An energy chain takes tubes and leads from a control box to a head that moves up and down. This part holds the chain's fixed end on top of the box.

Heights count from the box's top, sideways sizes from the upright mounting plate beside it.
- The plate has two holes for M4 screws, 12 and 50 mm up.
- The chain is 22 mm wide and 15 mm deep. Its middle is 25 mm from the plate; its front face lies 0.5 mm behind the line of the M4 holes.
- The chain's end piece takes two M3 screws from behind, 13 and 21 mm up.
- The chain's first two joints are 33 and 53 mm up. At the end of travel the chain leans forward from the second joint.
- Pull from the chain: up to 10 N.
- The chain's foot must not sway sideways.
- 60 a year.

The chain needs a flat seat, side guidance and room to start its bend. A 40 × 10 × 61 mm plate of 6061-T6, milled and anodised, does all three.

A groove 23 mm wide and 4.5 mm deep takes the chain with 0.5 mm to each side. It runs the full height, so its walls guide the end piece and the first link. The 5.5 mm web left in front of the chain gives the M3 screws ten turns of thread.

Above 50 mm the web is cut away between two horns. Otherwise the link above the second joint, at 53 mm, would lean against it.

The groove leaves 3.5 mm of wall on the free side and 13.5 mm toward the mounting plate. Two M4 threads, 10 mm deep, enter that thicker side from the edge. They sit 38 mm apart, so the post can't tip.

The part in CadQuery (millimetres):

```python
"""Chain post. Holds the fixed end of the energy chain in a groove.

The solid's x runs from the free edge to the mounting plate at x = 40, y from the front face backward, z up from the box's top.
"""

import cadquery as cq

BOX_W = 70
BOX_H = 263
POST_X, POST_Y, POST_T, POST_H, POST_NOTCH = 30, 61, 10, 61, 11
LINK_W = 22
LINK_H = 15
CHAIN_X, CHAIN_Y, CHAIN_Z = 45, 74, 296      # first pivot
END_SCREWS = (12, 20)                        # from an end piece's pivot
PITCH = {3: 0.5, 4: 0.7}


def tapped(d, at, depth):
    """Cutter for a blind tapped hole along -x, with the drill that goes before the tap."""
    r = (d - PITCH[d]) / 2
    drilled = depth + 2 * PITCH[d]
    return (
        cq.Workplane("XY", origin=at)
        .polyline([(0, 0), (0, d / 2), (-depth, d / 2), (-depth, r), (-drilled, r), (-drilled - 0.6 * r, 0)])
        .close()
        .revolve(360, (0, 0), (1, 0))
    )


POST_SCREW_Z = (12, 50)
POST_WEB = CHAIN_Y - LINK_H / 2 - POST_Y

left, right = (CHAIN_X - POST_X + s * (LINK_W / 2 + 0.5) for s in (-1, 1))

notch = (
    cq.Workplane("XY")
    .box(right - left, POST_T, POST_NOTCH, centered=False)
    .edges("|Y and <Z")
    .fillet(2)
    .translate((left, 0, POST_H - POST_NOTCH))
)
groove = (
    cq.Workplane("XY")
    .box(right - left, POST_T - POST_WEB, POST_H, centered=False)
    .translate((left, POST_WEB, 0))
)
chain_holes = (
    cq.Workplane("XZ", origin=(CHAIN_X - POST_X, POST_WEB, CHAIN_Z - BOX_H))
    .pushPoints([(0, -s) for s in END_SCREWS])
    .circle(3 / 2)
    .extrude(POST_WEB)
)

post = (
    cq.Workplane("XY")
    .box(BOX_W - POST_X, POST_T, POST_H, centered=False)
    .cut(notch)
    .cut(groove)
    .cut(chain_holes)
)
for z in POST_SCREW_Z:
    post = post.cut(tapped(4, (BOX_W - POST_X, POST_T / 2, z), 10))

result = post
```
